Driven wheel body for a 17.8 kg robotic mower. Datum: the axle, with z = 0 at the wheel's inner edge and z pointing outward.

- Drive hub: 44 mm across, its face at z = 30, three M5 threads on a 31 mm circle. A screw head 9.5 mm across stands in the middle of the face.
- Soft tyre moulded on afterwards: 220 mm across, 40 mm wide. It must not slip.
- Outer trim ring: 184 mm across, held by three 2.9 mm screws on a 132 mm circle, driven from inside.
- Centre cap: pushed on and pried off. Its inner bead is 54.3 mm across and lies 1.4 to 2.6 mm above its seat.
- Loads: 8 N m peak, and 525 N radially in a jolt.
- Wet grass, mud and sun; 100,000 a year.

A 4 mm web bolts flat against the hub, and a short collar round the hub centres it. At 8 N m each M5 screw carries 8 / (3 × 0.0155) = 172 N, or 9 MPa on the edge of its hole. Glass-filled polypropylene takes that, and it moulds in one shot.

The rim is 190 mm across. Twelve ribs join it to the collar and carry the jolts. Twelve keys stand 1.3 mm proud of the rim, so the tyre is locked by shape as well as by its bond.

The cap's catch took the most thought. Three fingers, 1.4 mm thick, must bend 0.45 mm. If they began at the web's outer face, they would strain by about 7% and break. I cut a window round each one and root it 8 mm deeper, behind the web, which brings the strain down to 0.7%. The windows also let the two mould halves form the barbs without a slide. The slot behind each finger is closed below by the finger's foot, so the outer mould half has to form it. A plain collar round the hub would be 24.57 mm in radius at the slot's bottom, under a window edge at 24.75 mm, and would catch that half by 0.18 mm. So I thicken the collar behind each finger to a radius of 24.8 mm at z = 26, tapering to 24.75 mm at z = 30. The slot then draws, and is still 0.7 mm wide at its bottom.

The part in build123d (millimetres):

```python
"""Wheel."""

import math
from build123d import *

def slope(angle):
    return math.tan(math.radians(angle))


def between(rows, x):
    """The second value of the rows, read off at x along straight lines."""
    a, b = next((pair for pair in zip(rows, rows[1:]) if x <= pair[1][0]), rows[-2:])
    return a[1] + (b[1] - a[1]) * (x - a[0]) / (b[0] - a[0])


def around(r, count, start=0, centre=(0, 0)):
    turns = [math.radians(start + 360 * k / count) for k in range(count)]
    return [(centre[0] + r * math.cos(t), centre[1] + r * math.sin(t)) for t in turns]


DRAFT, PIN_DRAFT = 1.5, 0.6  # on walls; on ribs, bosses and core pins
CORNER_R = 2
SMALL_CLEAR = 3.2
COLLAR_Y = 165
HUB_FACE = 42
HUB_D = 44
HUB_PCD = 31
WHEEL_Y = 177
WHEEL_W = 40
RIM_R = 95
WEB_Z, WEB_T = COLLAR_Y + HUB_FACE - WHEEL_Y, 4
RING_R = 92
RING_SCREWS = around(66, 3, 30)
CAP_R = 30.5
COLLAR_R, SNAP_COUNT, SNAP_T, SNAP_ROOT = CAP_R - 3.5, 3, 1.4, WEB_Z - 4  # spring fingers hold the cap
SNAP_WIDTHS = [(WEB_Z - 7, 6.8), (WEB_Z, 7.6), (WEB_Z + 11, 6.4)]


def plan(corners, z=0, grow=0):
    """A sketch at height z from corners (x, y, radius), grown all round. z may be two points (x, z) of a sloping plane."""
    spots = [Vector(c[0], c[1]) for c in corners]
    hand = math.copysign(1, sum(a.cross(b).Z for a, b in zip(spots, spots[1:] + spots[:1])))
    lift = (lambda p: Vector(p.X, p.Y, between(z, p.X))) if isinstance(z, tuple) else (lambda p: Vector(p.X, p.Y, z))
    bends = []
    for k, corner in enumerate(corners):
        come, go = (spots[k] - spots[k - 1]).normalized(), (spots[(k + 1) % len(spots)] - spots[k]).normalized()
        tip = spots[k] + Vector(come.Y + go.Y, -come.X - go.X) * (hand * grow / (1 + come.dot(go)))
        r = max(corner[2] + grow * math.copysign(1, come.cross(go).Z * hand), 0.3) if corner[2:] and corner[2] else 0
        half = math.acos(come.dot(go)) / 2
        bends.append([lift(p) for p in (tip - come * r * math.tan(half), tip + (go - come).normalized() * r * (1 / math.cos(half) - 1), tip + go * r * math.tan(half))])
    edges = []
    for (a, m, b), following in zip(bends, bends[1:] + bends[:1]):
        if (a - b).length > 1e-6 and isinstance(z, tuple):
            edges.append(Edge.make_spline([a, m, b]))
        elif (a - b).length > 1e-6:
            edges.append(Edge.make_three_point_arc(a, m, b))
        edges.append(Edge.make_line(b, following[0]))
    return Face(Wire(edges))


def drafted(corners, z0, z1, draft=DRAFT, grow=0, on=Plane.XY):
    """A block from z0 that narrows toward z1."""
    ends = [on * plan(corners, z0, grow), on * plan(corners, z1, grow - abs(z1 - z0) * slope(draft))]
    return Solid.make_loft([end.outer_wire() for end in ends], ruled=True)


def pins(spots, z0, z1, d, draft=PIN_DRAFT, on=Plane.XY):
    """Round posts or core pins, d across at z1 and wider toward z0."""
    root = d / 2 + abs(z1 - z0) * slope(draft)
    feet = [on * Location((x, y, z0), (0 if z1 > z0 else 180, 0, 0)) for x, y, *_ in spots]
    one = Solid.make_cone(root, d / 2, abs(z1 - z0)) if draft else Solid.make_cylinder(root, abs(z1 - z0))
    return [one.moved(foot) for foot in feet]


def web(a, b, z0, z1, t=2, draft=PIN_DRAFT, on=Plane.XY):
    """A rib from a to b, t thick at z1 and thicker toward its root at z0."""
    a, b = Vector(*a[:2]), Vector(*b[:2])
    side = (b - a).normalized().cross(Vector(0, 0, t / 2))
    return drafted([(p.X, p.Y) for p in (a + side, b + side, b - side, a - side)], z1, z0, -draft, on=on)


def profile(points):
    """A sketch in the plane XZ."""
    return Face(Wire.make_polygon([(x, 0, z) for x, z in points]))


def level_edges(shape, *heights):
    """The edges that lie level at one of the heights."""
    return shape.edges().filter_by(lambda edge: any(all(abs(edge.position_at(t).Z - z) < 0.01 for t in (0, 0.5, 1)) for z in heights))


def rim_outline():
    """The outside of the wheel's rim, widest at its web."""
    return [(RIM_R - 0.3, 0), (RIM_R, WEB_Z), (RIM_R - 0.1, WHEEL_W)]


def catches(section, widths, count=SNAP_COUNT, start=60):
    """Short lengths of a revolved section, evenly spaced. widths: heights, and how wide they are there."""
    sides = [(0, wide / 2, z) for z, wide in widths] + [(0, -wide / 2, z) for z, wide in widths[::-1]]
    one = Solid.revolve(profile(section), 90, Axis.Z).rotate(Axis.Z, -45) & Solid.extrude(Face(Wire.make_polygon(sides)), (100, 0, 0))
    return [one.rotate(Axis.Z, start + 360 * k / count) for k in range(count)]


face, seat, collar = WEB_Z + WEB_T, HUB_D / 2 + 0.1, COLLAR_R
section = [(8.5, WEB_Z), (seat, WEB_Z), (seat + 0.1, WEB_Z - 5), (seat + 0.6, WEB_Z - 6), (seat + 2.4, WEB_Z - 6), (seat + 2.6, WEB_Z), (RIM_R - 4.2, WEB_Z), (RIM_R - 3.9, 0), *rim_outline(), (RING_R + 0.9, WHEEL_W), (RING_R + 0.75, face)]
section += [(collar, face), (collar - 0.2, face + 6), (collar - 1.8, face + 6), (collar - 2, face), (8.5, face)]
finger = [(seat + 1.5, WEB_Z - 6), (collar - 0.15, WEB_Z - 6), (collar, face + 2.6), (collar + 0.6, face + 3.2), (collar + 0.6, face + 4), (collar - 0.5, face + 6), (collar - SNAP_T + 0.1, face + 6), (collar - SNAP_T - 0.1, SNAP_ROOT), (seat + 2.7, SNAP_ROOT), (seat + 2.65, WEB_Z), (seat + 1.5, WEB_Z)]  # it thickens the hub's collar too, so that the slot between them draws
with BuildPart() as wheel:
    revolve(profile(section), Axis.Z)
    fillet(level_edges(wheel.part, WEB_Z).filter_by(GeomType.CIRCLE).sort_by(SortBy.RADIUS)[-2], CORNER_R)
    fillet(level_edges(wheel.part, face).filter_by(GeomType.CIRCLE).sort_by(SortBy.RADIUS)[-1], 0.7)  # as much as the ring leaves
    add(catches([(seat + 2.65, WEB_Z), (collar + 2, WEB_Z), (collar + 2.15, face + 7), (seat + 2.5, face + 7)], [(WEB_Z - 1, 9.4), (face + 8, 9.7)]), mode=Mode.SUBTRACT)  # a window round each finger
    add(catches(finger, SNAP_WIDTHS))
    add([web(a, b, WEB_Z + 1, 3, 2.2) - pins([(0, 0)], 0, WEB_Z - 6, 2 * seat + 5, 55)[0] for a, b in zip(around(seat + 1.5, 12, 15), around(RIM_R - 2, 12, 15))])
    add([web(a, b, WEB_Z, 3, 4) for a, b in zip(around(RIM_R - 1.5, 12), around(RIM_R + 1, 12))])  # keys under the tyre
    add(pins(around(HUB_PCD / 2, 3), WEB_Z, face, 5.5, 0) + pins(RING_SCREWS, WEB_Z, face, SMALL_CLEAR, 0) + pins(RING_SCREWS, WEB_Z, WEB_Z + 0.5, 6.5, 0), mode=Mode.SUBTRACT)

result = wheel.part
```
